The middle of an inline solar fuse holder is a tube that joins two end housings and insulates the fuse at 1000 V DC. Users unscrew it by hand to change the fuse. Datum: mid-length, both ends alike.

- Housings when home: shoulders at ±21.65, necks 15.2; M16x1 outside threads from ±19.45 to ±13.85; plain 14.6 shrouds, 12.8 inside, ending at ±8.55.
- A 15x2 O-ring on each neck seals against the tube's end, squeezed by 15 to 30 % however hard it is tightened.
- Fuse: 38 long, caps 10.3 ±0.1, tube 9.6. It goes in with one housing and must find the other's cup unseen; that cup's mouth is at 11.1 and gathers 0.9 off axis.
- At most 22 across, with a plain band for a label 25.5 long.
- 50 N pull; outdoors, -40 to +70 °C.
- 200,000 a year.

The seal must not depend on how hard someone twists, so the shrouds stop on steps at ±8.55. The ends lie at ±20.05, which leaves each 2 mm ring a 1.6 mm gap, a 20 % squeeze. A 16.2 mm counterbore, 0.8 deep, keeps the first thread crest off the housing's run-out, so the step is reached first.

Six ribs, 10.7 mm across, bring the fuse's cap to the hidden cup within the 0.9 mm it gathers. Their ends ramp over 3 mm so that the cap doesn't catch.

The part is moulded in flame-retardant polycarbonate, with two side splits for the waist. Threaded sleeves unscrew from each end on core pins that stand still. The ribs lie on those pins and keep the barrel from turning.

Collars of 20 mm leave 2 mm outside most of each thread. The 18.1 mm waist keeps 2.4 mm round the fuse's middle and carries the label.

The model, in OpenSCAD:

```openscad
// Barrel.

$fn = 96;

draft = 0.5;
slope = tan(draft);
barrel_l = 40.1;
waist_d = 18.1;
collar_d = 20;
collar_l = 5.5;
collar_cone = 1.5;
collar_chamfer = 0.5;
thread_d = 16;
thread_l = 6.5;
relief_d = 16.2;  // keeps the first crest off the housing's neck
relief_l = 0.8;
shroud_room_d = 14.9;  // the step between the two bores stops the housing
stop_at = 11.5;
barrel_bore = 13.2;
ribs = 6;  // lead the fuse into the far cup; moulded on pins that stand still while the threads unscrew
rib_w = 1.4;
rib_bore = 10.7;
rib_ramp = 3;

end = barrel_l / 2;
step = end - stop_at;
run_out = end - thread_l - 0.6;
eps = 0.01;

function widened(d, length) = d + 2 * slope * length;

// A body of revolution about z, from [diameter, z] along the upper half of its outline, starting at z = 0;
// the lower half mirrors it.
module turned(points) {
    last = len(points) - 1;
    top = points[last][1];
    rotate_extrude()
        polygon(concat(
            [for (p = points) [p[0] / 2, p[1]]],
            [[0, top], [0, -top]],
            [for (i = [last:-1:1]) [points[i][0] / 2, -points[i][1]]]
        ));
}

// The ribs, widest in the middle of the barrel and drafted towards both ends.
module rib_bars() {
    h = step + eps;
    w = rib_w / 2;
    tip = w - slope * h;
    length = barrel_bore - rib_bore + 1;
    for (i = [0:ribs - 1])
        rotate(i * 360 / ribs)
            translate([(barrel_bore - length) / 2, 0, 0])
                rotate([90, 0, 90])
                    linear_extrude(length)
                        polygon([[-tip, -h], [tip, -h], [w, 0], [tip, h], [-tip, h], [-w, 0]]);
}

// The bore: ramped ribs, and at each end the step that stops the shroud, the thread and its relief.
module barrel_room() {
    difference() {
        turned([[widened(barrel_bore, -step), 0], [barrel_bore, step]]);
        rib_bars();
    }
    turned([
        [rib_bore, 0],
        [widened(rib_bore, step - rib_ramp), step - rib_ramp],
        [barrel_bore + 0.2, step],
        [widened(shroud_room_d, step - run_out), step],
        [shroud_room_d, run_out],
        [thread_d, end - thread_l],
        [thread_d, end - relief_l],
        [relief_d, end - relief_l],
        [relief_d, end + eps]
    ]);
}

difference() {
    turned([
        [waist_d, 0],
        [waist_d, end - collar_l - collar_cone],
        [collar_d, end - collar_l],
        [collar_d, end - collar_chamfer],
        [collar_d - 2 * collar_chamfer, end]
    ]);
    barrel_room();
}
```
